Under each front corner of a driverless truck a safety scanner hangs in a round guard. This part closes the corner above it and carries it. x is measured rearwards from the body's front face, y from the centreline, heights from the floor.

- Skirt band around the corner: inner faces at x 9 and y 413, inner corner radius 71, lower edge at 152.
- Wall below, 5 thick, top edge at 152: outer face along x 195 from y 413 to 300, then straight to x 6, y 80.
- Guard, up against height 152: M5 threads at (161.6, 398), (120, 374) and (78.4, 398).
- The scanner's lead leaves through an outlet 11 across, which rises at (120, 401) to height 159.
- Scanner and guard weigh about 0.8 kg and get kicked.
- One on each side, 400 a year.

A flat plate resting on the wall's top edge does both jobs, so no bend is needed. It is laser cut from 5 mm S235, like the wall and skirt it is welded to, and powder coated with them.

Two edges follow the skirt's inner faces and its 71 mm corner. The inboard edges run past the wall's outer face by 12 mm at the rear and 12 to 16 mm along the diagonal. That covers the wall's 5 mm thickness and leaves a ledge behind it for a fillet weld.

Three 5.5 mm holes take the guard's M5 screws from above, so the guard can be changed without cutting a weld. A 16 mm hole passes the lead's outlet. The centres of the two outer screw holes keep 15 mm to the skirt, enough for a screw head and key. The lead's hole leaves only 4 mm of plate beside the skirt, less than the leg of a fillet weld with a 4 mm throat, so the seam to the skirt stops short of that hole on either side. The plate has no feature that tells top from bottom, so one blank turned over fits both corners.

CAD program (build123d, mm):

```python
"""Scanner roof, drawn for the corner at positive y; z = 0 is the middle of the plate's thickness, 154.5 above the floor."""

from math import acos, cos, radians, sin, tan
from build123d import *

HALF = 422  # half the width over the cover
SKIN_T = 2
SKIN_GAP = 2  # cover and hood stand this far off the welded and coated chassis
CORNER_R = 80
SKIN_Y = HALF - SKIN_T
FRAME_X, FRAME_Y = SKIN_T + SKIN_GAP, SKIN_Y - SKIN_GAP
SKIRT_T = 5
RECESS_X = 195
RECESS_Y = 300
NOSE_Y = 80
SCANNER_X, SCANNER_Y = 120, HALF  # outside the wall below, so that each sees across the front and back along mast and load
GUARD_HANG_R = 48
SCANNER_LEAD = 21
SMALL_WAY = 16
CLEAR = {3: 3.4, 4: 4.5, 5: 5.5, 6: 6.6, 8: 9, 10: 11, 12: 13.5, 16: 17.5}  # ISO 273, medium


def outline(points):
    """A face through corners (u, v) or (u, v, radius)."""
    spots, ends = [Vector(*p[:2]) for p in points], []
    for k, p in enumerate(points):
        here, radius = spots[k], p[2] if len(p) > 2 else 0
        back, on = (spots[k - 1] - here).normalized(), (spots[(k + 1) % len(spots)] - here).normalized()
        half = acos(max(-1, min(1, back.dot(on)))) / 2
        reach = radius / tan(half) if radius else 0
        crown = here + (back + on).normalized() * (radius / sin(half) - radius) if radius else None
        ends.append((here + back * reach, crown, here + on * reach))
    edges = []
    for (start, crown, end), following in zip(ends, ends[1:] + ends[:1]):
        if crown is not None:
            edges.append(Edge.make_three_point_arc(start, crown, end))
        if (following[0] - end).length > 1e-6:
            edges.append(Edge.make_line(end, following[0]))
    face = Face(Wire(edges))
    return face if face.normal_at().Z > 0 else -face


def ring_of(d, count, start=0):
    return [(d / 2 * cos(radians(start + k * 360 / count)), d / 2 * sin(radians(start + k * 360 / count))) for k in range(count)]


def holes(spots, d):
    """Round holes in the sketch."""
    with Locations(*spots):
        Circle(d / 2, mode=Mode.SUBTRACT)


GUARD_HANGERS = ring_of(2 * GUARD_HANG_R, 6, 30)[:3]  # in the half that lies under the skirt

edge, front = FRAME_Y - SKIRT_T, FRAME_X + SKIRT_T
with BuildPart() as roof:
    with BuildSketch():
        add(outline([(front, NOSE_Y - 10), (front, edge, CORNER_R - front), (RECESS_X + 12, edge), (RECESS_X + 12, RECESS_Y - 5), (front + 10, NOSE_Y - 10)]))
        holes([(SCANNER_X + u, SCANNER_Y - v) for u, v in GUARD_HANGERS], CLEAR[5])
        holes([(SCANNER_X, SCANNER_Y - SCANNER_LEAD)], SMALL_WAY)  # scanner lead
    extrude(amount=SKIRT_T / 2, both=True)

result = roof.part
```
